- Turns one of seven optical filters into a light beam; an eighth place blocks the beam.
- Datum: the motor's mounting face and shaft axis; distances run along the shaft.
- Shaft: 5 mm with a flat, ending at 22 mm. The motor makes 1.8° steps.
- Filters: 12.5 mm in diameter, 2 mm thick.
- Beam: parallel to the shaft, 26 mm below it, up to 5.2 mm across at the filter.
- Home sensor: a fork above the shaft with a 5 mm gap centred at 10.5 mm. Its tips are 31 mm from the axis. It needs one mark on the wheel.
- Room: the motor's bracket fills 0 to 5 mm, and an arm passes 36 mm from the axis. From 14 mm on, a housing leaves a radius of only 8 mm.
- Load: its own inertia.
- Stray light must be kept low.
- 800 a year.

Eight places at 45° are 25 full motor steps apart, so every filter stops on a whole step. The wheel is milled from 6061, and black anodising keeps reflections down.

The disc is 70 mm in diameter and 3 mm thick. Its rim reaches 4 mm into the sensor's fork with 1 mm free on each side, and passes 1 mm under the arm. A notch 3.4 mm wide at the blind place is the home mark.

Each filter lies in a 12.7 mm seat, 2 mm deep, against a 1 mm lip. The 10 mm window leaves 2.4 mm round the beam, and a motor step moves it only 0.8 mm. Between neighbouring seats 7 mm of metal remains.

The hub points away from the motor. On the motor's side there are only 4 mm between bracket and disc, too little for a set screw with metal round it. On the far side the hub is 8 mm long. Its 14 mm diameter passes the housing with 1 mm to spare and gives the M3 set screw 4.5 mm of thread.

The model, in build123d:

```python
"""Filter wheel: z = 0 is the disc's face on the hub's side, 12 mm from the motor's face, and z points toward the motor."""

from math import cos, pi, radians, sin, tan
from build123d import *

FILTER_R = 26
WHEEL_D = 70
WHEEL_T = 3
FILTERS = [(FILTER_R * cos(k * pi / 4), FILTER_R * sin(k * pi / 4)) for k in range(1, 8)]
LOW = (Align.CENTER, Align.CENTER, Align.MIN)
CUT = Mode.SUBTRACT


def block(xs, ys, zs, r=0, taper=0, mode=Mode.ADD):
    """A box from the first z to the second, with upright corners of radius r."""
    with BuildSketch(Plane.XY.offset(zs[0])) as plan:
        with Locations((sum(xs) / 2, sum(ys) / 2)):
            Rectangle(abs(xs[1] - xs[0]), abs(ys[1] - ys[0]))
        if r:
            fillet(plan.vertices(), r)
    extrude(plan.sketch, zs[1] - zs[0], taper=taper, mode=mode)


def span(size, middle=0):
    return middle - size / 2, middle + size / 2


def pegs(places, d, zs, plane=Plane.XY, draft=0, mode=Mode.ADD):
    """Round pegs along the plane's normal; with draft they widen from the first z to the second."""
    far = d / 2 + abs(zs[1] - zs[0]) * tan(radians(draft))
    radii = (d / 2, far) if zs[1] > zs[0] else (far, d / 2)
    with Locations(*[plane.location * Pos(x, y, min(zs)) for x, y in places]):
        if draft:
            Cone(*radii, abs(zs[1] - zs[0]), align=LOW, mode=mode)
        else:
            Cylinder(d / 2, abs(zs[1] - zs[0]), align=LOW, mode=mode)


def holes(places, d, zs, plane=Plane.XY, draft=0):
    pegs(places, d, zs, plane, draft, CUT)


AXIS = [(0, 0)]


def stepped(steps, z=0):
    for d, long in steps:
        pegs(AXIS, d, (z, z + long))
        z += long


with BuildPart() as wheel:
    stepped([(14, 8), (WHEEL_D, WHEEL_T)], -8)
    holes(AXIS, 5, (-8, WHEEL_T))
    holes(FILTERS, 10, (0, WHEEL_T))
    holes(FILTERS, 12.7, (1, WHEEL_T))
    block(span(10, WHEEL_D / 2), span(3.4), (0, WHEEL_T), 1.6, mode=CUT)
    holes([(0, -4)], 3, (0, -7), Plane.XZ)

result = wheel.part
```
